A child's wooden balance bike has a frame of two plates that join steering head, seat and rear axle. This is the left one; 20,000 a year.

Datum: front axle on the bike's mid-plane, u rearward, w up the steering axis.

- Head: clamps a steel tab whose face is 2 mm from the mid-plane and which ends at u = 54. A finger guard ends at u = 14.85, and the plate closes it in. Bolts at (39, 252) and (39, 314); their 8 mm nut barrels reach 6.9 mm from the mid-plane. Up to 2.5 kN each.
- Seat: M6 bolts at (297, 273) and (297, 231), about 0.7 kN each.
- Rear axle at (504.1, 163.8), 219 N: a 10 mm nut barrel from outside; inside, a spacer foot 57.3 mm from the mid-plane, sloped 7 degrees, with a key 5.5 wide and 1.5 high that slides in from the rear.
- Bolt heads are 15 mm across and need square seats.
- Rain, and children's hands.

From the tab's end to the axle the inner face moves out by 55.3 mm over 450, which is the spacer's 7 degrees. So a flat 12 mm birch plywood sheet does it, routed to outline and varnished. Ahead of u = 54 the inner face is cut flat to clamp the tab.

The bolts run square to the bike, not to the sheet, so each hole gets a 16 mm spot face, cut on an angled fixture. At the axle a 6 x 2 mm groove runs out through the plate's end for the key. Between groove and spot face nearly 8 mm of wood is left; a 9 mm sheet would leave 5.

The head bolts are the hard point. The barrel enters this plate by only 4.9 mm, so 2.5 kN gives about 64 MPa on the wood. Friction under the clamped faces helps, but this needs a test.

The outer edges, except at the nose, are rounded to 3 mm for hands and legs.

The model, in OpenSCAD:

```openscad
/* Side plate left, drawn flat. The origin is on the sheet's inner face at u = 54, w = 0, 2 mm from the mid-plane;
   x runs rearward along the sheet, y up the steering axis, z outward. */

$fn = 96;
ARC_STEPS = 40;  // per corner of the outline, fine enough for the large radii
EDGE_STEPS = 8;  // per rounded edge
eps = 0.01;

WHEELBASE = 530;
RAKE = 18;
REAR_U = WHEELBASE * cos(RAKE);
REAR_W = WHEELBASE * sin(RAKE);
EDGE_R = 3;
SPOT_D = 16;
M6_HOLE = 6.5;
M6_NUT_HOLE = 8.2;
M8_NUT_HOLE = 10.2;
// the plates spread from the knee on
PLATE_T = 12;
SPLAY = 7;
NOSE_U = 15;
KNEE_U = 54;
PLATE = [[NOSE_U, 334, 0], [NOSE_U, 235, 0], [280, 233, 950], [511, 132, 25], [537, 175, 25], [326, 324, 710]];
HEAD_BOLTS = [[39, 252], [39, 314]];
SEAT_U = 297;
SEAT_W = 273;
SEAT_PITCH = 21;
SEAT_BOLTS = [for (k = [0, 2]) [SEAT_U, SEAT_W - k * SEAT_PITCH]];
// for the rear spacer's key
GROOVE_W = 6;
GROOVE_DEEP = 2;
GROOVE_L = 30;
TAB_T = 4;

// (u, w, diameter): the M6 bolts enter from the left; the head nuts reach into both plates
PLATE_HOLES = concat(
    [for (at = HEAD_BOLTS) [at.x, at.y, M6_NUT_HOLE]],
    [for (at = SEAT_BOLTS) [at.x, at.y, M6_HOLE]],
    [[REAR_U, REAR_W, M8_NUT_HOLE]]
);

function xy(p) = [p.x, p.y];
function unit(v) = v / norm(v);

// A closed counterclockwise outline through corners (x, y, radius), drawn in by inset.
// The first two corners are sharp; the nose between them stays in place.
function outline(corners, inset = 0) =
    let (n = len(corners))
    [for (i = [0 : n - 1])
        let (
            point = xy(corners[i]),
            before = unit(point - xy(corners[(i + n - 1) % n])),
            after = unit(xy(corners[(i + 1) % n]) - point),
            turn = atan2(cross(before, after), before * after),
            r = sign(turn) * corners[i][2],  // negative in a hollow corner
            setback = r * tan(turn / 2),
            center = point - before * setback + r * [-before.y, before.x],
            heading = atan2(before.y, before.x)
        )
        each r == 0
            ? [point + unit(xy(corners[1 - i]) - point) * inset / sin(turn)]
            : [for (k = [0 : ARC_STEPS])
                let (a = heading + turn * k / ARC_STEPS)
                center + (r - inset) * [sin(a), -cos(a)]]
    ];

// From the bike's middle to a side plate's inner face.
function inside(u) = TAB_T / 2 + (u - KNEE_U) * tan(SPLAY);

// From the bike's middle to the spot face under a bolt's head.
function bolt_seat(u) = inside(u - SPOT_D / 2) + PLATE_T / cos(SPLAY) - 0.2;

function plate_outline(inset = 0) =
    outline([for (p = PLATE) [(p[0] - KNEE_U) / cos(SPLAY) + PLATE_T * tan(SPLAY), p[1], p[2]]], inset);

// the brief's datum (u, w and the distance from the mid-plane), seen from the plate
module from_datum() {
    rotate([0, SPLAY, 0])
        translate([-KNEE_U, 0, -TAB_T / 2])
            children();
}

// the sheet, its edges rounded on both faces except at the nose
module rounded_plate() {
    // (inset, z) from the inner face to the outer
    lower = [for (k = [0 : EDGE_STEPS])
        let (a = 90 * k / EDGE_STEPS)
        [EDGE_R * (1 - sin(a)), EDGE_R * (1 - cos(a))]];
    upper = [for (k = [EDGE_STEPS : -1 : 0]) [lower[k][0], PLATE_T - lower[k][1]]];
    levels = concat(lower, upper);
    n = len(plate_outline());
    last = len(levels) - 1;

    polyhedron(
        points = [for (l = levels) each [for (p = plate_outline(l[0])) [p.x, p.y, l[1]]]],
        faces = concat(
            [[for (i = [0 : n - 1]) i]],
            [for (j = [0 : last - 1], i = [0 : n - 1])
                let (next = (i + 1) % n)
                [j * n + i, (j + 1) * n + i, (j + 1) * n + next, j * n + next]],
            [[for (i = [n - 1 : -1 : 0]) last * n + i]]
        ),
        convexity = 4
    );
}

// on the plate's inner face, from the rear axle out through its end
module groove() {
    translate([(REAR_U - KNEE_U) / cos(SPLAY), REAR_W, -eps])
        hull()
            for (x = [0, GROOVE_L])
                translate([x, 0, 0])
                    cylinder(d = GROOVE_W, h = GROOVE_DEEP + eps);
}

module bolt_hole(d) {
    cylinder(d = SPOT_D, h = PLATE_T);
    translate([0, 0, -2 * PLATE_T])
        cylinder(d = d, h = 2 * PLATE_T + eps);
}

difference() {
    rounded_plate();

    // the flat that clamps the head tab
    from_datum()
        translate([-100, -500, TAB_T / 2 - 20])
            cube([200, 1000, 20]);

    groove();

    for (hole = PLATE_HOLES)
        from_datum()
            translate([hole[0], hole[1], bolt_seat(hole[0])])
                bolt_hole(hole[2]);
}
```
